- Last gear of a crane drive: 66 N m at 77 rpm, 144 N m at starts, both directions.
- Driven by a 12-tooth pinion: normal module 1.5, 20° pressure angle, right-hand helix 15.28°, shift +0.5. Centre distance 62.2 mm; ratio 68:12.
- Sits on a 26.03 mm shaft seat with a key 8 wide and 20 long that stands 3 mm proud. A 32 mm spacer bears on one face, a 30 mm shaft shoulder on the other.
- Room: 110 mm across, 23 mm along the shaft.
- Runs in semi-fluid grease. The works can't grind teeth.
- 3,000 a year.

The ratio asks for 68 teeth, and the pinion's shift must be cancelled to keep the centre distance. The wheel is therefore left-handed with a shift of −0.5 and measures 107.2 mm over its tips. At starts its teeth see about 2.7 kN, over a 22 mm face.

It is forged in 16MnCr5, turned, hobbed and case hardened; the bore is ground afterwards. Forging lets me hollow both sides between a 46 mm hub and an 86 mm rim. That leaves a 10 mm web, saves about 0.36 kg, and keeps 7 mm of rim under the tooth roots. The hollows have 10° of draft and 3 mm fillets for the die.

The bore is 26 mm, so the seat presses in with 0.03 mm. At 82 MPa and a friction of 0.12 that grips about 230 N m before the keyway's loss. The key is a second path, not the main one.

The part in build123d (millimetres):

```python
"""Output wheel."""

from math import acos, atan, cos, degrees, pi, radians, sin, tan
from build123d import *

LEAD_IN = 0.5
MID_Y = 62.2
MODULE_2, PINION_2, WHEEL_2, SHIFT_2, FACE_2 = 1.5, 12, 68, 0.5, 22
HELIX_2 = degrees(acos(MODULE_2 * (PINION_2 + WHEEL_2) / 2 / MID_Y))
PRESSURE_ANGLE, BACKLASH, TOOTH_CHAMFER = 20, 0.06, 0.8
OUTPUT_WHEEL = (MODULE_2, WHEEL_2, -HELIX_2, -SHIFT_2, 0)
OUTPUT_SEAT_D = 26
OUTPUT_HUB_D, OUTPUT_RIM_D, OUTPUT_WEB = 46, 86, 10
FORGE_DRAFT, FORGE_FILLET = 10, 3
OUTPUT_KEY = (8, 7, 20, 4, 3.3)


def polar(r, angle):
    return (r * cos(radians(angle)), r * sin(radians(angle)))


def lean(height, angle):
    return height * tan(radians(angle))


def half_section(points, rounds=(), radius=0):
    """Half a section through (radius, z) points, to revolve about z; the corners numbered in rounds get the radius."""
    with BuildSketch(Plane.XZ) as half:
        Polygon(*points, align=None)
        if rounds:
            fillet([half.vertices().sort_by_distance((*points[k], 0))[0] for k in rounds], radius)
    return half.sketch


def bore_tool(steps, way=1, lead_in=LEAD_IN):
    """What a stepped bore removes. steps: (diameter, depth) from its mouth at z = 0, toward way; the mouth has a lead-in."""
    mouth = steps[0][0] / 2 + lead_in
    points, start = [(0, -way), (mouth + 1, -way)], lead_in
    for d, depth in steps:
        points += [(d / 2, way * start), (d / 2, way * depth)]
        start = depth
    with BuildPart() as tool:
        revolve(half_section([*points, (0, way * start)]), Axis.Z)
    return tool.part


def pitch_r(gear):
    module, teeth, helix, *_ = gear
    return module * teeth / 2 / cos(radians(helix))


def tip_r(gear):
    return pitch_r(gear) + gear[0] * (1 + gear[3]) - gear[4]


def root_r(gear):
    return pitch_r(gear) - gear[0] * (1.25 - gear[3])


def twist(gear, length):
    return degrees(length * tan(radians(gear[2])) / pitch_r(gear))


def half_tooth(gear, r, pressure_angle=PRESSURE_ANGLE, play=BACKLASH):
    """Half the angle that an involute tooth takes up at radius r, in degrees."""
    module, teeth, helix, shift, _ = gear
    angle = atan(tan(radians(pressure_angle)) / cos(radians(helix)))
    there = acos(min(pitch_r(gear) * cos(angle) / r, 1))
    return degrees(pi / 2 / teeth + (shift * module * tan(angle) - play / 2) / pitch_r(gear) + tan(angle) - angle - tan(there) + there)


def tooth_end(gear, z, way):
    """The chamfer that leads the teeth into mesh, from their end face at z toward way."""
    return [(tip_r(gear) - TOOTH_CHAMFER, z), (tip_r(gear), z + way * TOOTH_CHAMFER)]


def teeth(gear, z, face, chamfer_at):
    """A helical gear from z up, with a tooth on +x at its lower face; its teeth are chamfered at the end by which they slide in, 0 or 1."""
    module, count, helix, *_ = gear
    base = pitch_r(gear) * cos(atan(tan(radians(PRESSURE_ANGLE)) / cos(radians(helix))))
    foot, tip, step = max(base, root_r(gear) + 0.35 * module), tip_r(gear), 360 / count
    radii = [foot + (tip - foot) * k / 4 for k in range(5)]
    with BuildSketch(Plane.XY.offset(z)) as outline:
        with BuildLine():
            for k in range(count):
                rising = [polar(r, k * step - half_tooth(gear, r)) for r in radii]
                falling = [polar(r, k * step + half_tooth(gear, r)) for r in reversed(radii)]
                Spline(*rising)
                ThreePointArc(rising[-1], polar(tip, k * step), falling[0])
                Spline(*falling)
                ThreePointArc(falling[-1], polar(root_r(gear), (k + 0.5) * step), polar(foot, (k + 1) * step - half_tooth(gear, foot)))
        make_face()
    inner, outer = map(Vector, tooth_end(gear, z + chamfer_at * face, 1 - 2 * chamfer_at))
    inner, outer = 2 * inner - outer, 2 * outer - inner
    with BuildPart() as rim:
        add(Solid.extrude_linear_with_rotation(outline.sketch.face(), (0, 0, z), (0, 0, face), twist(gear, face)))
        revolve(half_section([(inner.X, inner.Y), (outer.X, outer.Y), (outer.X, inner.Y)]), Axis.Z, mode=Mode.SUBTRACT)
    return rim.part


def keyway(key, bore, length):
    """What the broach takes from a hub for a key on +x."""
    with BuildPart() as tool:
        Box(bore / 2 + key[4], key[0], length, align=(Align.MIN, Align.CENTER, Align.MIN))
    return tool.part


def web_recess(hub_d, rim_d, face, floor, edge=FORGE_FILLET):
    """The forged hollow between a wheel's hub and rim, from z = face down to its floor."""
    slope = lean(abs(floor - face), FORGE_DRAFT)
    return half_section([(hub_d / 2, face), (hub_d / 2 + slope, floor), (rim_d / 2 - slope, floor), (rim_d / 2, face)], (1, 2), edge)


OUTPUT_RECESSES = [(OUTPUT_HUB_D, OUTPUT_RIM_D, 0, (FACE_2 - OUTPUT_WEB) / 2), (OUTPUT_HUB_D, OUTPUT_RIM_D, FACE_2, (FACE_2 + OUTPUT_WEB) / 2)]


def wheel_hollows(recesses, key, bore, length):
    """What is forged, bored and broached out of a wheel."""
    with BuildPart() as hollows:
        for recess in recesses:
            revolve(web_recess(*recess), Axis.Z)
        add(bore_tool([(bore, length)]))
        with Locations((0, 0, length)):
            add(bore_tool([(bore, 1)], -1))
        add(keyway(key, bore, length))
    return hollows.part


with BuildPart() as wheel:
    add(teeth(OUTPUT_WHEEL, 0, FACE_2, 1))
    add(wheel_hollows(OUTPUT_RECESSES, OUTPUT_KEY, OUTPUT_SEAT_D, FACE_2), mode=Mode.SUBTRACT)

result = wheel.part
```
